When a syringe fills an injector valve, this sleeve keeps the sample from creeping back along the needle. Distances are from the seat's inner end, toward the syringe.

- Needle: 0.72 mm, square-ended, pushed through and withdrawn at each injection, 40 times a day.
- Seat, in a plastic disc: 1.65 mm bore with a 118° coned floor that narrows to a 0.75 mm hole.
- A steel tube, 1.59 mm outside and 0.79 mm bore, leads the needle in. Its end lies 2.5 mm from the seat's inner end and presses on the sleeve with 9 N.
- It seals syringe pressure only, against water, methanol and acetonitrile.
- The needle must not catch on the way in.
- Make 3,000 a year.

PTFE slides easily on a needle, resists these solvents and gives way under a light spring, so the sleeve is turned from PTFE rod.

Its 0.70 mm bore grips the needle by only 0.02 mm. The real sealing comes from the nose, coned at 118° to match the seat: the tube's 9 N drives it down the cone, which closes it round the needle and follows wear.

The 2.5 mm length fills the seat from the cone to the tube. The entry opens to 1 mm, wider than the tube's 0.79 mm bore, and a 60° funnel then guides the square tip in.

Outside, 1.67 mm makes a 0.02 mm press fit. A drilled seat can vary by more than that, but a loose sleeve is still shut in by the tube. After pressing in, the bore is sized on a 0.7 mm pin.

The model, in CadQuery:

```python
"""Needle seal. Here z runs from the entry, at the tube's end, to the nose at the seat's inner end, so against the brief's distances."""

from math import radians, tan
import cadquery as cq

GRIP = 0.02  # interference of the sleeve in its seat
TUBE_HOLE = 1.65
FUNNEL = 60
SLEEVE_L, SLEEVE_BORE, SLEEVE_MOUTH = 2.5, 0.7, 1  # the needle seal; its seat is a tube hole, and so centres the port tube too
SEAT_CONE = 118
SLEEVE_D = TUBE_HOLE + GRIP


def cone_depth(wide, narrow, angle):
    return (wide - narrow) / 2 / tan(radians(angle / 2))


result = (
    cq.Workplane("XZ")
    .polyline([
        (SLEEVE_MOUTH / 2, 0),
        (SLEEVE_D / 2, 0),
        (SLEEVE_D / 2, SLEEVE_L - cone_depth(SLEEVE_D, SLEEVE_BORE, SEAT_CONE)),
        (SLEEVE_BORE / 2, SLEEVE_L),
        (SLEEVE_BORE / 2, cone_depth(SLEEVE_MOUTH, SLEEVE_BORE, FUNNEL)),
    ])
    .close()
    .revolve(360, (0, 0, 0), (0, 1, 0))
)
```
